Two of these tie the long upper rails of a welded steel stand, whose inner faces are 802 mm apart. The left one also carries a filter-regulator, hung from below by an M28 x 1 panel nut of 34 mm across flats, on a panel of 3.5 mm at most. The regulator's knob rises 38 mm above its seat and must stay below the rail tops, yet be reached from above.

Measured from each member's middle, the regulator is 340 mm to the front and 18 mm left. Air tubes are held by M4 screws. On the left member they are at 30 mm front on the outer side, and on top at 240 mm rear, 25 mm right. On the right member they are on top at 70 mm rear, 45 mm left, and at 60 mm rear, 55 mm right. Yearly need: 80.

A flat tube does both jobs: it ties the rails, and its hollow houses the knob. I saw 150 x 50 x 3 mm tube in S235 square to 802 mm and weld it between the rails.

The 3 mm wall suits the panel nut and gives an M4 screw four threads. The 50 mm height leaves the knob 12 mm below the top. The lower wall has a 28.5 mm hole for the regulator. The upper wall has an 80 mm hole above it, for the hand and for a spanner on the nut.

Both members are made alike. The right one is turned end for end, so one pattern of four tapped holes serves both places. On that member the two large holes stay open and let out the welding gas.

The part in CadQuery (millimetres):

```python
"""Cross member. Lies along its z, with y up: the regulator's hole below, a hand hole above; they vent the one that carries none."""

import cadquery as cq

STAND_W = 964
LEG_T = 6
RAIL = 75
CROSS_WALL = 3
RAIL_Y = (STAND_W - RAIL) / 2 - LEG_T
CROSS_L = 2 * RAIL_Y - RAIL
FLAT_W, FLAT_H, CROSS_X = 150, 50, 525  # flat tube of cross members; they lie 525 left and right of the stand's middle
REGULATOR_X, REGULATOR_Y = -543, -340
PANEL_HOLE = 28.5
HAND_HOLE = 80
CLIP_SCREW = 4
SIDE_CLIP, TOP_CLIPS = 30, [(25, -240), (45, 70), (-55, 60)]  # along a cross member's outer side; across and along its top


def box_tube(w, h, wall, length):
    """Stock tube along z, about its middle."""
    bore = cq.Workplane("XY").box(w - 2 * wall, h - 2 * wall, length).edges("|Z").fillet(wall)
    return cq.Workplane("XY").box(w, h, length).edges("|Z").fillet(2 * wall).cut(bore)


top = cq.Workplane("ZX", origin=(0, FLAT_H / 2, 0))
side = cq.Workplane("ZY", origin=(-FLAT_W / 2, 0, 0))

member = (
    box_tube(FLAT_W, FLAT_H, CROSS_WALL, CROSS_L)
    .copyWorkplane(top)
    .pushPoints([(-REGULATOR_Y, REGULATOR_X + CROSS_X)])
    .cboreHole(PANEL_HOLE, HAND_HOLE, 2 * CROSS_WALL)
)

# tapped for the tube clips, both members alike
member = (
    member.copyWorkplane(side)
    .pushPoints([(SIDE_CLIP, 0)])
    .hole(CLIP_SCREW, 2 * CROSS_WALL)
    .copyWorkplane(top)
    .pushPoints([(z, x) for x, z in TOP_CLIPS])
    .hole(CLIP_SCREW, 2 * CROSS_WALL)
)

result = member
```
